- Joins the stiffening disc inside a rubber pump diaphragm to the connecting rod below it.
- Datum: the disc's upper face. The disc is steel, 6.35 thick, with an 8.1 mm hole. The joint must last for good, because rubber is then moulded round it.
- The rubber's underside lies 7.5 below the datum. An aluminium support disc, 20 high, bears there; its bore is 10 mm at the top and narrows to 8.3. It must be clamped without squeezing the rubber.
- Shims of 0.1 to 3 mm follow, then the rod, which has an M8 thread 17 deep.
- The pull is about 700 N, an estimate to be tested, repeated 1,400 times a minute.
- The diaphragm is screwed into the rod by hand, by its rim.
- Two per pump, 6,000 a year.

The stud has to become one piece with the disc, so it is turned from S235, a low-carbon steel that welds well. It is phosphated for the rubber's bond.

An 8 mm spigot fills the disc's full 6.35 mm. A laser weld round it, through the whole thickness, has π x 8 x 6.35 = 160 mm² to carry the pull.

Below the disc is a 14 mm collar, 1.15 thick, which ends flush with the rubber. The support disc clamps against this steel ring, so the rubber round it is not crushed and the screw joint does not go slack.

The M8 shank is 34 mm long. After the 20 mm support disc and the shims, 11 to 13.9 mm enters the rod. That is nearly 1.4 diameters at the least, and it stays short of the thread's 17 mm. At 36.6 mm² of thread section, 700 N gives 19 MPa. A 0.8 mm chamfer helps to start the thread by hand.

The part in OpenSCAD (millimetres):

```openscad
// Core stud. z = 0 is the diaphragm's upper face, 2 mm above the disc's upper face.

$fn = 96;

core_t = 6.35;
core_top = -2;
neck_d = 14;
core_foot = -9.5;
stud_d = 8;
stud_len = 34;

r = stud_d / 2;
foot = core_foot - stud_len;

// A solid of revolution about z, from (r, z) corners.
module turned(points) {
    rotate_extrude()
        polygon(points);
}

turned([
    [0, core_top],
    [r, core_top],
    [r, core_top - core_t],
    [neck_d / 2, core_top - core_t],
    [neck_d / 2, core_foot],
    [r, core_foot],
    [r, foot + 0.8],
    [r - 0.8, foot],
    [0, foot]
]);
```
